A battery pack slides into the tail of a small drone, and loose wires lie above it. Design the ceiling that guides the pack and keeps the wires off it.

Datum: x from the centreline, y toward the tail, z up from the ground. The pack is 28 mm wide, its top is at z 25.6, and its nose stops at y -9.6 at the furthest. On its lid a latch hook 17 mm wide stands 0.9 mm proud. At full travel the hook's front is at y 32.85, and it must stay free.

The lower shell offers four seats at z 25.85: from x ±14.8 to ±16.1 at y -3, and from x ±14.65 to ±15.75 at y 32. The upper shell bears on the part from above, with ribs cut to your thickness and four 1 mm square tenons at (±13.5, -3) and (±12, 33.6). The load is only the sliding pack, about 22 g, and the wires. The part is laid by hand on the tenons of the upturned upper shell, over the wires, before the lower shell closes on it. 200,000 a year.

The two shells can hold this part between them, so it needs no screws. It is a flat ABS moulding 1.1 mm thick, with its underside at z 25.85, which leaves the pack 0.25 mm.

Four ears reach out to x ±16.1 and rest on the lower shell's seats. Four 1.2 mm square holes take the upper shell's tenons with 0.1 mm all round, so the part is located before the shells close.

The middle ends at y 32.5, just short of the latch hook. Beside the hook two horns go on to y 35.5, so that the pack is guided sooner. They are chamfered underneath, where the pack's nose first meets them.

Two ribs, 1.5 mm high, run along the edges between the ears and stiffen the 35 mm span. They also help to keep wires from slipping over the side.

The part in CadQuery (millimetres):

```python
"""Bay roof. It guides the pack from the door to the contacts, and keeps all leads above it. The upper shell's tenons locate it, and the lower shell holds it by its four ears against the upper shell's ribs."""

import cadquery as cq

WALL = 1.1
DRAFT = 1
FRAME_Y = (20, 24, 28, 32)
PACK_RIB = (12.4, -3)  # the upper shell's front ribs, which hold the roof down: x of their inner ends (not used here), and y
ROOF_X, ROOF_Y, ROOF_Z, ROOF_T = 14.6, (-9.6, 32.5, 35.5), 25.85, WALL  # the bay's roof: front, end before the latch, end of its horns
ROOF_EAR_X, ROOF_TENONS = 16.1, [(13.5, PACK_RIB[1]), (12, 33.6)]
LATCH_W = 18


def mirrored(points):
    """A half outline with its other half."""
    return [*points, *[(-x, y) for x, y in reversed(points) if x]]


def roof_tenons(play=0):
    side = 1 + 2 * play
    return (
        cq.Workplane("XY", origin=(0, 0, ROOF_Z + 0.1 - 2 * play))
        .pushPoints(mirrored(ROOF_TENONS))
        .rect(side, side)
        .extrude(ROOF_T + 0.1 + 2 * play)
    )


def roof_lead_ins():
    horn, x0 = ROOF_Y[2], LATCH_W / 2 - 0.5
    return (
        cq.Workplane("YZ", origin=(x0, 0, 0))
        .polyline([(horn - 0.8, ROOF_Z), (horn + 0.8, ROOF_Z), (horn + 0.8, ROOF_Z + 0.6)])
        .close()
        .extrude(ROOF_EAR_X - x0)
    )


(front, end, horn), top, latch = ROOF_Y, ROOF_Z + ROOF_T, LATCH_W / 2 + 0.5
ears = [point for y in (PACK_RIB[1], FRAME_Y[-1]) for point in ((ROOF_X, y - 1.3), (ROOF_EAR_X, y - 1.3), (ROOF_EAR_X, y + 1.3), (ROOF_X, y + 1.3))]
outline = mirrored([(ROOF_X, front), *ears, (ROOF_X, horn), (latch, horn), (latch, end)])
plan = cq.Sketch().polygon([*outline, outline[0]]).vertices().fillet(0.5)

rib_x = ROOF_X - 0.2 - WALL / 2
rib_y0, rib_y1 = PACK_RIB[1] + 1.5, FRAME_Y[-1]
ribs = (
    cq.Workplane("XY", origin=(0, 0, top - 0.2))
    .pushPoints(mirrored([(rib_x, (rib_y0 + rib_y1) / 2)]))
    .rect(WALL, rib_y1 - rib_y0)
    .extrude(1.7, taper=0.6)
)

lead_in = roof_lead_ins()
roof = (
    cq.Workplane("XY", origin=(0, 0, ROOF_Z))
    .placeSketch(plan)
    .extrude(ROOF_T, taper=DRAFT)
    .cut(lead_in)
    .cut(lead_in.mirror("YZ"))
    .union(ribs)
    .cut(roof_tenons(0.1))
)

result = roof
```
